This upright carries one end of a welding positioner's tilting cradle and its tilt drive; 200 are needed a year. Measured from the tilt axis, it stands on a leg 476.3 mm below, ends flush with a deck 61 mm above and with a rear panel 426 mm behind. Two flange bearings (115 mm flange, 70 mm spigot, four M10 on a 90 mm circle) sit on its outer face: one on the axis, one 222.9 mm behind and 133.9 mm below. Their gears need that spacing held. Four M10 screws for the drive pass through at (192.9, -221.9), (342.9, -221.9), (342.9, -60.9) and (278.9, -60.9). The first bearing brings 3.7 kN and the gears up to 6.3 kN. A 495 mm table, its underside 80 mm from the axis, swings past the front through 135 degrees. Deck, rear panel and front cover fasten to the plate's edges with M5 screws.

The outline is awkward but flat, so I laser-cut it from 12.7 mm S235, which also welds well to the leg. Strength does not set the thickness. If both loads act at the nose, 10 kN × 126 mm on a section 263 mm high gives under 10 MPa. The threads set it: the bearings' M10 screws get 1.1 diameters of engagement, and the edges are wide enough for blind M5 threads 11 mm deep.

Both 70 mm seats are bored in one clamping, because their 260 mm spacing is the gears' centre distance. Each has a small lead-in on the outer face for the spigot.

The nose has a radius of 61 mm. It backs the whole 115 mm flange and leaves 19 mm to the passing table. From the nose the front edge runs back at 43 degrees, so the table stays clear at full tilt, and then leans down to the leg.

CAD program (FreeCAD, mm):

```python
"""Far side plate.

x runs back from the tilt axis, y is the height above the floor (the axis is at 539), and z = 0 is the outer face.
Constants ending in _Z are heights, so they are drawn along y.
"""

from math import acos, atan2, cos, degrees, hypot, radians, sin
import FreeCAD as App
import Part
from FreeCAD import Vector

AXIS_Z = 539
PLATE = 12.7
PITCH = {3: 0.5, 4: 0.7, 5: 0.8, 6: 1, 8: 1.25, 10: 1.5, 12: 1.75}
CORE = {3: 2.5, 4: 3.3, 5: 4.2, 6: 5, 8: 6.8, 10: 8.5, 12: 10.2}
CLEAR = {3: 3.4, 4: 4.5, 5: 5.5, 6: 6.6, 8: 9, 10: 11}
LEAD_IN = 0.5
TOP_Z = 600
REAR_X = 426
LEG = 50
LEG_TOP = PLATE + LEG
NOSE_R = TOP_Z - AXIS_Z
THROAT, SHIN_X = (126, 337), 85
LEAN = degrees(atan2(THROAT[0] - SHIN_X, THROAT[1] - LEG_TOP))
EDGE_THREAD = 11
NEAR_COVER_SCREWS = (14, 139, 264)
FAR_COVER_SCREWS = NEAR_COVER_SCREWS[:2]
REAR_SCREWS_Z = (80, 205, 330, 455, 580)
DECK_SCREWS_X = (316, 403)
UNIT_SPIGOT = 70
UNIT_PCD = 90
MODULE = 4
SECTOR_TEETH = 112
PINION_TEETH = 18
CENTRES, MESH_ANGLE = MODULE * (SECTOR_TEETH + PINION_TEETH) / 2, 31  # a table that overruns its limit lands on the side plates, clear of the tilt drive
PINION_X = CENTRES * cos(radians(MESH_ANGLE))
PINION_Z = AXIS_Z - CENTRES * sin(radians(MESH_ANGLE))
POSTS = [(-30, -88), (120, -88), (120, 73), (56, 73)]


def polar(r, angle):
    return r * cos(radians(angle)), r * sin(radians(angle))


def circle_of(d, count=4, start=45):
    return [polar(d / 2, start + k * 360 / count) for k in range(count)]


def bore(d, x, y):
    """A hole through the plate."""
    return Part.makeCylinder(d / 2, PLATE, Vector(x, y, 0))


def blind_thread(d, depth, mouth, out):
    """A tapped hole below its mouth, drilled three pitches deeper than its thread."""
    mouth, inward = Vector(*mouth), Vector(*out) * -1
    return [Part.makeCylinder(d / 2, depth, mouth, inward),
            Part.makeCylinder(CORE[d] / 2, depth + 3 * PITCH[d], mouth, inward)]


def lead_in(d, x, y):
    """The chamfer of a bore's mouth in the outer face."""
    return Part.makeCone(d / 2 + LEAD_IN, d / 2, LEAD_IN, Vector(x, y, 0))


def side_profile():
    """A side plate in (x, height): round nose, undercut, leaning front edge."""
    reach = hypot(THROAT[0], THROAT[1] - AXIS_Z)
    x, z = polar(NOSE_R, degrees(atan2(THROAT[1] - AXIS_Z, THROAT[0]) - acos(NOSE_R / reach)))
    points = [(x, AXIS_Z + z), THROAT, (SHIN_X, LEG_TOP), (REAR_X, LEG_TOP), (REAR_X, TOP_Z), (0, TOP_Z)]
    points = [Vector(px, py, 0) for px, py in points]
    nose = Part.Arc(points[-1], Vector(-NOSE_R, AXIS_Z, 0), points[0]).toShape()
    return Part.Face(Part.Wire(Part.makePolygon(points).Edges + [nose]))


def edge_threads(cover_screws):
    """Place and outward direction of the M5 holes in a side plate's edges."""
    mid, up = PLATE / 2, 90 - LEAN
    return ([((x, TOP_Z, mid), (0, 1, 0)) for x in DECK_SCREWS_X]
            + [((REAR_X, z, mid), (1, 0, 0)) for z in REAR_SCREWS_Z]
            + [((SHIN_X + polar(s, up)[0], LEG_TOP + polar(s, up)[1], mid), (*polar(1, up + 90), 0)) for s in cover_screws])


def bearing_seats(*centres):
    tools = []
    for x, y in centres:
        tools.append(bore(UNIT_SPIGOT, x, y))
        tools += [bore(10, x + dx, y + dy) for dx, dy in circle_of(UNIT_PCD)]
    return tools


POST_HOLES = [(PINION_X + x, PINION_Z + z) for x, z in POSTS]

bearings = [(0, AXIS_Z), (PINION_X, PINION_Z)]
tools = bearing_seats(*bearings)
tools += [lead_in(UNIT_SPIGOT, x, y) for x, y in bearings]
tools += [bore(CLEAR[10], x, y) for x, y in POST_HOLES]
for mouth, out in edge_threads(FAR_COVER_SCREWS):
    tools += blind_thread(5, EDGE_THREAD, mouth, out)

part = side_profile().extrude(Vector(0, 0, PLATE))
for tool in tools:
    part = part.cut(tool)

result = part
Part.show(result)
```
